Two printed PETG pieces in a small claw turn on fixed axles: a link with a 7 mm wide eye, and an 18-tooth pinion. Both are 4 mm thick, and their bores can be reamed to suit. Each axle is an M2 screw in a threaded insert, with a 5 mm washer under its head, and needs a journal around it that the tightened screw clamps while the printed piece stays free, with 0.3 mm of play at each face.

The link pushes sideways with up to 39 N, when the servo stalls against the outer stop, and swings some 16°; the pinion turns 41° under about 1 N, but a servo stalled against the inner stop loads it with up to 33 N. Everything runs dry. Twenty are needed a year.

Without a sleeve the PETG would turn on the screw's thread and wear, and tightening the screw would jam it. A brass sleeve cures both. Free-cutting C360 turns cleanly and runs dry against PETG.

The length is 4 + 2 × 0.3 = 4.6 mm, so the screw clamps the sleeve and never the moving piece. The bore is 2.1 mm, a close fit on the M2 screw. The outside is 3.8 mm, for eyes reamed to 3.9. That leaves a 0.85 mm brass wall, and 1.55 mm of plastic on each side in the link's eye.

At 39 N the bearing pressure is 39/(3.8 × 4) = 2.6 MPa, low for slow, short swings. The outer edges have a 0.2 mm chamfer, which guides the printed piece on.

The model, in CadQuery:

```python
"""Short bush."""

import cadquery as cq

BUSH_D = 3.8
BUSH_BORE = 2.1
SHORT_BUSH = 4.6

result = (
    cq.Workplane("XY")
    .circle(BUSH_D / 2)
    .extrude(SHORT_BUSH)
    .faces("<Z or >Z")
    .edges()
    .chamfer(0.2)
    .faces(">Z")
    .workplane()
    .hole(BUSH_BORE)
)
```
